We need 40,000 rings a year that seal a pneumatic piston in its 80 mm aluminium bore, two to a piston, each holding pressure from its own side. The groove has a 70 mm floor and is 5.2 mm wide. Its inner wall, toward the piston's middle, rises to 79 mm; its outer wall, toward the pressure, rises only to 75 mm, and the ring is fitted over that one.

The piston moves at up to 500 mm/s on 12 bar air, with peaks of 30 bar at the ends of the stroke. Temperature runs from -20 to +80 °C.

Because each ring holds pressure from one side only, a simple lip seal does the job. Its V is 2.6 mm deep and opens toward the pressure, so rising air pressure spreads the lips and the 30 bar peaks help it seal.

The outer lip is 80.9 mm across when free, a squeeze of 0.45 mm per side in the bore. The inner lip is 69.5 mm and grips the 70 mm floor. The solid heel is 79 mm across, so it clears the bore and leans on the groove's inner wall. At 4.8 mm wide the ring has 0.4 mm of room in the groove.

Fitting stretches the inner lip from 69.5 to 75 mm, about 8%, which TPU takes easily. The ring is injection moulded with parting and gate on the back of the heel, so both lips come out of one mould half without flash.

The model, in CadQuery:

```python
"""Piston seal."""

import cadquery as cq

PISTON_SEAL = ((35.1, 0), (39.5, 0), (39.6, 1.5), (40.45, 4.2), (40.1, 4.8), (39.2, 4.8), (37.9, 2.2), (37, 2.2), (36, 4.8), (35.1, 4.8),
               (34.75, 4.2), (35, 1.5))

# A half section to revolve about Z. A point is (radius, z).
result = cq.Workplane("XZ").polyline(PISTON_SEAL).close().revolve(360, (0, 0), (0, 1))
```
